- Supports a patient's hand, left or right, while a hinge bends the wrist.
- Datum: hinge axis; x toward the fingers, y across, z up.
- The hand lies on a 2 mm pad whose top is at z = 23.
- Two aluminium hinge discs, 55 across, are joined to this part at y = ±59.5, outer faces. Pivot heads, 11 across, reach out to y = ±63.5 on the axis.
- At +y, a locking knob's 11 mm seat stands out of the disc at x = 13.8, z = -13.8.
- Fixed brackets fill y = ±48 to ±51 within 20 of the axis, and at that height back to x = -44.
- Straps, 20 wide and 1.5 thick, pass through at: x = 56, y = ±32 (palm); x = 92, y = ±3, ±18.5, ±24.5, ±41.5 (fingers); and in pairs 18 apart about x = 63, y = ±50, turned 14° (thumbs).
- Load: 119 N down at x = 70, with the torque held by the +y disc only.
- Limits: x = 175, y = ±87. Mass far forward tips the machine.
- 300 a year.

A thin, light support has to pass 8.3 N m into one disc. I laser cut it from 4 mm aluminium and bend a cheek down at each side, so plate and hinge ears are one piece that can be welded to the discs.

Thickness is set by the neck at the +y cheek, which twists. The estimate there is 160 MPa, about the sheet's minimum yield, so it needs a test. That yield holds only while the neck keeps its temper. Annealed by a weld it falls to about 65 MPa, so the discs are welded round the cheeks' rear ends only, 25 mm or more from the necks. At 3 mm it would be 160 x 16/9 = 284 MPa. Reliefs at both ends of the bend finish in rounds to keep the stress down.

Under the fingers, from x = 77, the plate is milled from below to 2 mm, which saves roughly 30 g where it tips the machine most.

The heel is 94 wide, to pass between the brackets. Thumb lobes on both sides suit either hand. Slots are 22 x 3 for the straps. Each cheek has a 12 mm hole around the pivot head and stays clear of the knob's seat.

CAD program (build123d, mm):

```python
"""Hand plate."""

import math
from build123d import *

WIDTH = 102
BUSH_T = 1  # flange thickness
DISC_T = 3
SIDE_PLAY = 0.5
DISC_GAP = 1
INDEX_Y = WIDTH / 2 + BUSH_T + SIDE_PLAY  # inner faces of the hinge's driving disc, of the disc joined to this part, and of the cheek
DISC_Y = INDEX_Y + DISC_T + DISC_GAP
CHEEK_Y = DISC_Y + DISC_T
PLATE_T, PLATE_BEND, PLATE_TOP = 4, 5, 21
TONGUE_X, TONGUE_T = 77, 2  # under the fingers it is milled thin, which keeps the machine from tipping
PLATE_Y = CHEEK_Y - PLATE_BEND  # where the cheeks' bends begin
SHOULDER_X, BEND_END = 25, 43.5
PLATE_RELIEF, RELIEF_R, RELIEF_Y = 3, 3, 51  # the bend's front relief opens into a round under the pad
HEEL = [(-2, 26, 12), (SHOULDER_X, 47, 3), (SHOULDER_X, PLATE_Y)]  # one half of the outline: x, y, radius
LOBES = [(BEND_END + PLATE_RELIEF, 59, 1), (77, 82, 24), (99, 72, 12), (98, 44, 11), (132, 42.5, 14)]
TIP = (137, 0, 150)
CHEEK_REAR, CHEEK_FRONT, CHEEK_LOW, CHEEK_END, CHEEK_HUB, CHEEK_HOLE = -22.5, 45, -1.5, 9.5, 10, 12
CHEEK_SLIT, SLIT_FOOT, SLIT_FOOT_R = 1.5, 4.5, 2  # the bend's rear relief widens to a round foot
BAND_W, SLOT_W = 20, 3
FINGER_X = 92
FINGER_LEGS = (3, 18.5, 24.5, 41.5)
PALM_X = 56
PALM_Y = 32
THUMB_X = 63
THUMB_Y = 50
THUMB_TURN = 14
THUMB_HALF = 9
PLATE_UNDER = PLATE_TOP - PLATE_T
TONGUE_UNDER = PLATE_TOP - TONGUE_T


def rounded_edges(corners, close):
    """Lines and tangent arcs through corners (u, v) or (u, v, radius)."""
    points = [Vector(c[0], c[1]) for c in corners]
    stops, edges = [], []
    for k, (here, corner) in enumerate(zip(points, corners)):
        if len(corner) < 3 or not corner[2] or not close and k in (0, len(points) - 1):
            stops.append((here, here))
            continue
        back, ahead = (points[k - 1] - here).normalized(), (points[(k + 1) % len(points)] - here).normalized()
        half, radius = math.radians(back.get_angle(ahead)) / 2, corner[2]
        start, end = (here + way * (radius / math.tan(half)) for way in (back, ahead))
        edges.append(Edge.make_three_point_arc(start, here + (back + ahead).normalized() * (radius / math.sin(half) - radius), end))
        stops.append((start, end))
    pairs = zip(stops, stops[1:] + stops[:1] * close)
    return edges + [Edge.make_line(a[1], b[0]) for a, b in pairs if (a[1] - b[0]).length > 1e-6]


def outline(corners):
    """A face inside a polygon with rounded corners."""
    face = Face(Wire(rounded_edges(corners, True))).clean()
    return face if face.normal_at().Z > 0 else -face


def ribbon(corners, thickness):
    """The section of a bent strip: corners (u, v, inner radius) lie on its middle line."""
    points = [Vector(c[0], c[1]) for c in corners]
    ways = [(b - a).normalized() for a, b in zip(points, points[1:])]
    sides = {1: [], -1: []}
    for point, corner, before, after in zip(points, corners, ways[:1] + ways, ways + ways[-1:]):
        left = Vector(-before.Y - after.Y, before.X + after.X) / (1 + before.dot(after))
        for side, found in sides.items():
            at = point + left * (side * thickness / 2)
            outer = side * before.cross(after).Z < 0
            found.append((at.X, at.Y, corner[2] + thickness * outer if len(corner) > 2 else 0))
    return outline(sides[1] + sides[-1][::-1])


def both_halves(half, middle=()):
    """Corners of an outline that is symmetric about v = 0."""
    return [*half, *middle, *[(c[0], -c[1], *c[2:]) for c in half[::-1]]]


def across(y):
    """The plane at y on which a sketch's u is x and its v is z. It faces -y."""
    return Plane.XZ.offset(-y)


THUMBS = [Location((THUMB_X, s * THUMB_Y), s * THUMB_TURN) for s in (-1, 1)]


def strap_slots():
    with BuildSketch() as slots:
        with Locations(*[(x, s * y) for x, y in [(PALM_X, PALM_Y)] + [(FINGER_X, y) for y in FINGER_LEGS] for s in (-1, 1)]):
            SlotOverall(BAND_W + 2, SLOT_W)
        with Locations(*THUMBS), GridLocations(0, 2 * THUMB_HALF, 1, 2):
            SlotOverall(BAND_W + 2, SLOT_W)
    return slots.sketch


def hand_plate_blank():
    """Its origin lies on the wrist's axis. The cheeks are bent down from it."""
    relief = [(BEND_END, PLATE_Y), (BEND_END, RELIEF_Y), (BEND_END + PLATE_RELIEF, RELIEF_Y)]
    flat, end = PLATE_UNDER - PLATE_BEND, CHEEK_END
    slit = [(SHOULDER_X, flat), (SHOULDER_X, flat - CHEEK_SLIT, CHEEK_SLIT), (SHOULDER_X - SLIT_FOOT, flat - CHEEK_SLIT, SLIT_FOOT_R), (SHOULDER_X - CHEEK_SLIT, PLATE_TOP, 1)]
    y = CHEEK_Y + PLATE_T / 2
    with BuildPart() as cheek:
        with BuildSketch(across(y)):
            add(outline([(CHEEK_REAR, CHEEK_LOW, end), (CHEEK_FRONT, CHEEK_LOW, end), (CHEEK_FRONT, flat - 2, 4), (BEND_END, flat), *slit, (CHEEK_REAR, PLATE_TOP, end)]))
            Circle(CHEEK_HUB)
            Circle(CHEEK_HOLE / 2, mode=Mode.SUBTRACT)
        extrude(amount=PLATE_T / 2, both=True)
        with BuildSketch(Plane.YZ.offset(SHOULDER_X)):
            add(ribbon([(PLATE_Y, PLATE_TOP - PLATE_T / 2), (y, PLATE_TOP - PLATE_T / 2, PLATE_BEND), (y, flat)], PLATE_T))
        extrude(amount=BEND_END - SHOULDER_X)
    with BuildPart() as plate:
        with BuildSketch(Plane.XY.offset(PLATE_UNDER)):
            add(outline(both_halves(HEEL + relief + LOBES, [TIP])))
            with Locations((BEND_END + RELIEF_R, 0)), GridLocations(0, 2 * RELIEF_Y, 1, 2):
                Circle(RELIEF_R, mode=Mode.SUBTRACT)
            add(strap_slots(), mode=Mode.SUBTRACT)
        extrude(amount=PLATE_T)
        add(cheek.part)
        mirror(cheek.part, about=Plane.XZ)
    return plate.part


with BuildPart() as plate:
    add(hand_plate_blank())
    with Locations((TONGUE_X, 0, TONGUE_UNDER)):
        Box(TIP[0], 2 * WIDTH, PLATE_T, align=(Align.MIN, Align.CENTER, Align.MAX), mode=Mode.SUBTRACT)

result = plate.part
```
